The cover of a motor driver must keep fingers out (IP20), let warm air escape and be self-extinguishing, 6,000 a year. On its 150 mm long base, with x from the front, y from the lower end and z from the back, the circuit board's top is at z = 7.6 mm; at the front sit sockets at y = 126.5 (5.4 x 10 mm), 108.2 (30.6 x 10) and 61.2 (52.6 x 9.4, its shell standing out 5 mm), a switch at 25.2 (9.8 x 9.8) and three lamps under the board at y = 21.8, 27.7 and 33.6, and at the lower end two jacks 15.2 x 13.2 mm at x = 33 and 49, mouths at y = 8, a small switch at 61 and two lamps under the board at 68 and 73. M3 threads lie under the board at (6.2, 15) and (6.2, 135), a rear flange at x = 85 has slots 2 x 8 mm at z = 12, 9.2 mm from both ends, and is cut down to z = 23.3 between y = 16.5 and 133.5, where the cover may lie over it, and mounting washers take the outer 7.5 mm at each end.

One socket stands 5 mm out of the front, so the cover cannot come straight down. It is lowered 8 mm ahead of its place and slid back. The jacks' window is therefore open to the rim and 8 mm longer than the jacks, and the small switch sits in that extra length.

Sliding also does the fastening at the rear: two tabs with tapered ends enter the flange's slots. Only the front corners need screws. They sit in sunk wells whose bosses press the board on its supports.

I mould it in flame-retardant PC-ABS with 2 mm walls and one degree of draft. Three slides form the front windows, the lower end and the open rear. The cover runs from y = 8 to 142, clear of the washers, and its top lies at z = 25.5 mm, with the ceiling 2.7 mm above the jacks.

Seventeen slots, 2 mm wide, cut the upper edge, and four the lower, so air can rise through. A recess 0.2 mm deep takes a label.

The part in FreeCAD (millimetres):

```python
"""Driver cover."""

import math
import FreeCAD as App
import Part
from FreeCAD import Vector

BOARD_T = 1.6
DRAFT = 0.5
MOULD_R = 0.5
M3_CLEAR = 3.4
DRIVER_L = 150
DRIVER_W = 87.5
DRIVER_H = 25.5
BASE_T = 2.5
FLANGE_X = DRIVER_W - BASE_T
CASE_END = 8
CASE_WALL = 2
CASE_R = 6.5
CASE_EDGE = 1.5
CASE_DRAFT = 1
CASE_BACK = FLANGE_X - 0.3
CASE_LIP = 18
CASE_SCREWS = [(6.2, 15), (6.2, DRIVER_L - 15)]
CASE_BOSS_R = 4.8
CASE_WELL_D = 6.8
TAB_Y = 9.2  # tabs that hook the cover into the flange
TAB_SLOT = (2, 8, 12)
TAB_PLAY = (0.3, 0.5)
TAB_TAPER = (1.2, 0.4, 1.2)  # its length, and what it takes off each side of the tab's thickness and height
CASE_SLIDE = 8  # the cover is lowered this far in front of its place, and slid home over the sockets
VENT_W = 2
VENT_FIRST = 14.5
VENT_PITCH = 4
VENTS = 17
VENT_REACH = 5.5
VENT_FOOT = 17
LABEL = (72, 115.4, 4)
LABEL_X = 46
LABEL_T = 0.2
BOARD_Z = 6
BOARD_TOP = BOARD_Z + BOARD_T
FIT_PITCH = 4.2
FIT_BODY = (12.8, 10)
POWER_Y = 126.5
MOTOR_SOCKET_Y = 108.2
MOTOR_WAYS = 7
LATCH_WINDOW = (6.2, 22.2)
MDR_Y = 61.2
MDR_FLANGE = (52.6, 9.4, 2.4)
SWITCH_AT = (2.2, 25.2)
SWITCH = (7, 9.8, 9.8)
FRONT_LAMPS = [21.8, 27.7, 33.6]
LAMP_WINDOW = (3, 1.8)
BUS_X = [33, 49]
JACK = (15.2, 17.8, 13.2)
END_LAMPS = [68, 73]
WINDOW_PLAY = 0.3


def drafted(x0, x1, y0, y1, start, end, angle, radii=(0, 0, 0, 0)):
    """The rectangle laid at z = start and drawn to z = end, narrowing by the draft angle; the radii round its corners, counterclockwise from (x0, y0)."""
    inset = abs(end - start) * math.tan(math.radians(angle))
    points = [(x0, y0), (x1, y0), (x1, y1), (x0, y1)]
    ways = [Vector(1, 0, 0), Vector(0, 1, 0), Vector(-1, 0, 0), Vector(0, -1, 0)]
    faces, corners = [], []
    for i, ((u, v), radius) in enumerate(zip(points, radii)):
        into, out = ways[i - 1], ways[i]
        inward = out - into
        foot = Vector(u, v, start)
        tip = Vector(u, v, end) + inward * inset
        if radius:
            first = (foot - into * radius, tip - into * (radius - inset))
            last = (foot + out * radius, tip + out * (radius - inset))
            corners.append((first, last))
            faces.append(Part.makeLine(*first).revolve(foot + inward * radius, Vector(0, 0, 1), 90))
        else:
            corners.append(((foot, tip), (foot, tip)))
    for i in range(4):
        a, b = corners[i - 1][1], corners[i][0]
        faces.append(Part.Face(Part.makePolygon([a[0], b[0], b[1], a[1], a[0]])))
    caps = []
    for z in (start, end):
        rim = [e.copy() for f in faces for e in f.Edges if abs(e.CenterOfMass.z - z) < 1e-4]
        caps.append(Part.Face(Part.Wire(Part.sortEdges(rim)[0])))
    skin = Part.makeCompound(faces + caps)
    skin.sewShape()
    return Part.makeSolid(skin.Shells[0])


def block(x0, x1, y0, y1, z0, z1):
    return Part.makeBox(x1 - x0, y1 - y0, z1 - z0, Vector(x0, y0, z0))


def case_body(inset=0):
    """The driver cover's outside, or with an inset its room; both run on past the open rear."""
    low, high, radius = CASE_END + inset, DRIVER_L - CASE_END - inset, CASE_R - inset
    top = DRIVER_H - inset
    body = drafted(inset, DRIVER_W + 5, low, high, BASE_T, top, CASE_DRAFT, (radius, 0, 0, radius))
    edges = [e for e in body.Edges if abs(e.CenterOfMass.z - top) < 0.01 and e.CenterOfMass.x < DRIVER_W]
    return body.makeFillet(max(CASE_EDGE - inset, MOULD_R), edges)


def front_windows():
    """(y0, y1, z0, z1) of each opening in the cover's front."""
    foot, fit_top, (latch, latch_top) = BOARD_TOP - WINDOW_PLAY, BOARD_TOP + FIT_BODY[1] + WINDOW_PLAY, LATCH_WINDOW
    mdr, switch = MDR_FLANGE[0] / 2 + WINDOW_PLAY, SWITCH[1] / 2 + WINDOW_PLAY
    return [(MOTOR_SOCKET_Y - fit_width(MOTOR_WAYS) / 2 - WINDOW_PLAY, POWER_Y + latch / 2, foot, fit_top),
            *[(y - latch / 2, y + latch / 2, foot, latch_top) for y in (POWER_Y, MOTOR_SOCKET_Y)],
            (MDR_Y - mdr, MDR_Y + mdr, foot, BOARD_TOP + MDR_FLANGE[1] + WINDOW_PLAY),
            (SWITCH_AT[1] - switch, SWITCH_AT[1] + switch, foot, fit_top),
            *[(y - LAMP_WINDOW[0] / 2, y + LAMP_WINDOW[0] / 2, BOARD_Z - LAMP_WINDOW[1], BOARD_Z) for y in FRONT_LAMPS]]


def end_windows():
    """(x0, x1, z0, z1) of each opening in the cover's lower end. The ports' is open to the rim, and the DIP switch lies in the room that it leaves for sliding."""
    jack = JACK[0] / 2 + WINDOW_PLAY
    return [(BUS_X[0] - jack, BUS_X[1] + jack + CASE_SLIDE, BASE_T, BOARD_TOP + JACK[2] + WINDOW_PLAY),
            *[(x - LAMP_WINDOW[0] / 2, x + LAMP_WINDOW[0] / 2, BOARD_Z - LAMP_WINDOW[1], BOARD_Z) for x in END_LAMPS]]


def case_vents():
    """Slots over the whole upper edge, and two at each end of the lower one."""
    xs = [VENT_FIRST + VENT_PITCH * k for k in range(VENTS)]
    vent = drafted(-VENT_W / 2, VENT_W / 2, -VENT_REACH, VENT_REACH, DRIVER_H, VENT_FOOT, CASE_DRAFT)
    return [vent.translated(Vector(*at, 0)) for at in [(x, DRIVER_L - CASE_END) for x in xs] + [(x, CASE_END) for x in xs[:2] + xs[-2:]]]


def case_wells():
    """The sunk seats of the cover's two screws."""
    seat = BOARD_TOP + CASE_WALL
    depth = DRIVER_H - seat
    radius = CASE_WELL_D / 2
    wells = []
    for point in CASE_SCREWS:
        well = Part.makeCone(radius, radius - depth * math.tan(math.radians(CASE_DRAFT)), depth,
                             Vector(*point, DRIVER_H), Vector(0, 0, -1))
        well = well.makeFillet(0.3, [e for e in well.Edges if abs(e.CenterOfMass.z - seat) < 0.01])
        hole = Part.makeCylinder(M3_CLEAR / 2, CASE_WALL, Vector(*point, BOARD_TOP))
        wells.append(well.fuse(hole))
    return wells


def case_tab():
    """A tab whose tapered end finds its slot in the flange."""
    (thick, high, middle), (length, thinner, lower), tip = TAB_SLOT, TAB_TAPER, DRIVER_W - 0.2
    thick, high = thick - 2 * TAB_PLAY[0], high - 2 * TAB_PLAY[1]
    sections = []
    for x, taper in ((CASE_BACK - 1, 0), (tip - length, 0), (tip, 2)):
        dy, dz = (thick - taper * thinner) / 2, (high - taper * lower) / 2
        sections.append(Part.makePolygon([Vector(x, TAB_Y + u * dy, middle + v * dz)
                                          for u, v in ((-1, -1), (1, -1), (1, 1), (-1, 1), (-1, -1))]))
    return Part.makeLoft(sections, True, True)


def fit_width(ways):
    return FIT_PITCH * ways + 1.2


def mirrored(shape):
    return shape.mirror(Vector(0, DRIVER_L / 2, 0), Vector(0, 1, 0))


ceiling, (x, y) = DRIVER_H - CASE_WALL, CASE_SCREWS[0]
wall, tab = CASE_WALL / 2, case_tab()
boss = drafted(wall, x + CASE_BOSS_R, CASE_END + wall, y + CASE_BOSS_R,
               ceiling + wall, BOARD_TOP, DRAFT, (CASE_R - wall, 0, CASE_BOSS_R - 0.3, 0))

cover = case_body().cut(case_body(CASE_WALL))
cover = cover.cut(block(CASE_BACK, DRIVER_W + 6, 0, DRIVER_L, 0, DRIVER_H + 1))
cover = cover.fuse(block(CASE_BACK, DRIVER_W, CASE_LIP, DRIVER_L - CASE_LIP, ceiling, DRIVER_H)).removeSplitter()
cover = cover.fuse([boss, mirrored(boss), tab, mirrored(tab)]).removeSplitter()
cover = cover.cut(case_wells())
cover = cover.cut(case_vents())
cover = cover.cut([block(-1, CASE_WALL + 1, *window) for window in front_windows()])
cover = cover.cut([block(x0, x1, CASE_END - 1, CASE_END + CASE_WALL + 1, z0, z1) for x0, x1, z0, z1 in end_windows()])

label_w, label_l = LABEL[0] + 0.4, LABEL[1] + 0.4
label = Part.makeBox(label_w, label_l, LABEL_T, Vector(LABEL_X - label_w / 2, DRIVER_L / 2 - label_l / 2, DRIVER_H - LABEL_T))
label = label.makeFillet(LABEL[2] + 0.2, [e for e in label.Edges if e.BoundBox.ZLength > LABEL_T / 2])
cover = cover.cut(label).removeSplitter()

result = cover
Part.show(result)
```
